The rover's mast comes apart for transport. You have the upper length, 353 mm, which carries the camera head. Heights run from its lower end.

- Splice: flat cheeks on the left and right sides, 50 mm apart, with M6 bolts at 35 and 80 mm. A 10 mm spacer tube round each bolt enters from the left and stops against the far wall's inside.
- Front: M5 thread at 17 mm for a brace; M4 thread at 307 mm, 12 mm left of the middle, for a small camera.
- Rear: a cable seal in a 22 mm hole at 210 mm.
- Top: a 50 mm square plate. From it a bar, 8 mm thick, hangs inside the left wall, with M5 threads at 220, 260, 300 and 340 mm.

Five camera leads, an antenna lead and a servo lead run inside. A hard jolt puts about 50 N sideways at 450 mm. Outdoors; two a year.

Cheeks and top plate both ask for 50 mm square, and that is a stock size: 50 × 50 × 2 mm tube in 6063. It is sawn to 353 mm and drilled in a jig, with nothing to weld or bend. The 46 mm inside leaves 38 mm beside the bar for the leads.

Strength is no issue. At the lower splice bolt 50 N × 415 mm gives about 4 MPa with the holes taken off.

The bolts could crush so thin a tube, hence the spacer tubes. The left wall has 10.2 mm holes that let them in; the right wall has only 6.6 mm, so they stop against it.

A 2 mm wall also holds few turns of thread. Brace and camera therefore get 7.1 and 6.1 mm holes for rivet nuts. The head's bar brings its own threads, so the left wall needs just four 5.5 mm clearance holes.

The part in CadQuery (millimetres):

```python
"""Upper mast. Its lower end is z = 0, the front is -x, the left side -y. The heights below are above the ground, where that end is at 765."""

import cadquery as cq

CLEAR = {3: 3.4, 4: 4.5, 5: 5.5, 6: 6.6, 8: 9, 10: 11}  # ISO 273 clearance holes
RIVET_NUT = {4: (6, 9, 0.8, 8), 5: (7, 10, 1, 9)}  # body, flange, its height, length as set
RIVET_HOLE = {d: size[0] + 0.1 for d, size in RIVET_NUT.items()}
ENTRY_HOLE = 22
MAST_W = 50
MAST_WALL = 2
MAST_TOP = 1118
SPLICE_Z = 765
SPLICE_BOLT_Z = (640, 715, 800, 845)
SPLICE_SLEEVE_D = 10
MAST_ROW_Z, MAST_CABLE_Z = (985, 1025, 1065, 1105), 975
MAST_CAMERA_Z = 1072
MAST_CAMERA_SIDE = 12
TIE_Z = 782

MAST_BORE = MAST_W - 2 * MAST_WALL

z0 = SPLICE_Z
z1 = MAST_TOP

# The faces of the mast, with heights above the ground
left = cq.Workplane("XZ", origin=(0, -MAST_W / 2, -z0))
front = cq.Workplane("YZ", origin=(-MAST_W / 2, 0, -z0))
back = cq.Workplane("YZ", origin=(MAST_W / 2, 0, -z0))

row = left.pushPoints([(0, z) for z in MAST_ROW_Z]).circle(CLEAR[5] / 2).extrude(-MAST_WALL)
cable = back.center(0, MAST_CABLE_Z).circle(ENTRY_HOLE / 2).extrude(-MAST_WALL)
tie = front.center(0, TIE_Z).circle(RIVET_HOLE[5] / 2).extrude(MAST_WALL)
camera = front.center(-MAST_CAMERA_SIDE, MAST_CAMERA_Z).circle(RIVET_HOLE[4] / 2).extrude(MAST_WALL)

splice = [(0, z) for z in SPLICE_BOLT_Z if z0 < z < z1]
bolts = left.pushPoints(splice).circle(CLEAR[6] / 2).extrude(-MAST_W)
sleeves = left.pushPoints(splice).circle((SPLICE_SLEEVE_D + 0.2) / 2).extrude(-MAST_WALL)

result = (
    cq.Workplane("XY")
    .rect(MAST_W, MAST_W)
    .rect(MAST_BORE, MAST_BORE)
    .extrude(z1 - z0)
    .cut(row)
    .cut(cable)
    .cut(tie)
    .cut(camera)
    .cut(bolts)
    .cut(sleeves)
)
```
